The carrying handle of a pool robot swings on two of these, one for each arm. Distances are along the pin from the bracket's outer face: plus into the arm, minus into the bracket.

- Bracket (acetal): bores of 7.92 mm in a wall from −0.8, behind a 45° lead-in, to −2.9 and in a rib from −12 to −15 mm; the hole ends at −16. Between wall and rib it is hollow and open from below.
- Arm: bores of 8.3 mm in a wall from about 1 to 3.6 and in a rib from 5.2 to 7.2 mm. A second rib begins at 11.3 mm. The arm is closed round the pin in two halves, and must not come off it.
- The pin must stay in the bracket for good and not turn there.
- Load: 120 N across the pin, if one arm lifts the whole machine with its water.
- Chlorinated or salted water. 60,000 a year.

The load is small. 120 N at the outermost point of the arm's seat, 9 mm from the bracket's support, is 1.1 N m, or about 32 MPa even at the thinnest section of 7 mm. Salt water decides the material: stainless 316.

The pin is an 8 mm shank with a 12 mm head, 26.2 mm long in all. Headed from wire it wastes almost nothing, and 60,000 a year pay for the dies. The head is 2.8 mm thick and lies loose between the arm's two ribs, so closing the halves locks the arm on.

The shank is 0.08 mm over the bracket's bores, so it sits tight and the arm turns on it instead. In case the plastic creeps, a 1 mm groove takes an E-clip just behind the bracket's wall, fitted from the open underside. Heading can't form this groove, so it is turned afterwards. A 0.6 mm chamfer leads the pin in.

The model, in build123d:

```python
"""Pivot pin. Pressed into the loose bracket and kept there by an E-clip; its head is then shut in between two ribs of the arm's halves.
z = 0 is the head's outer face, 10.5 mm into the arm from the bracket's outer face, and z runs toward the bracket.
PIVOT_IN, PIVOT_SHOULDER and PIVOT_OUT are distances from the robot's middle; the bracket's outer face lies at 162.5."""

from build123d import *

PIVOT_D, PIVOT_HEAD_D, PIVOT_IN, PIVOT_SHOULDER, PIVOT_OUT = 8, 12, 146.5, 170.2, 173
CLIP_GROOVE = (13.5, 14.5, 7)  # its two sides, from the head's outer face, and its diameter: E-clip DIN 6799
PIVOT_CHAMFER = 0.6

head, shank, r, (low, high, root) = PIVOT_OUT - PIVOT_SHOULDER, PIVOT_OUT - PIVOT_IN - 0.3, PIVOT_D / 2, CLIP_GROOVE
with BuildPart() as pin:
    with BuildSketch(Plane.XZ):
        Polygon((0, 0), (PIVOT_HEAD_D / 2, 0), (PIVOT_HEAD_D / 2, head), (r, head), (r, low), (root / 2, low), (root / 2, high), (r, high), (r, shank), (0, shank), align=None)
    revolve(axis=Axis.Z)
    chamfer(pin.edges().group_by(Axis.Z)[-1], PIVOT_CHAMFER)

result = pin.part
```
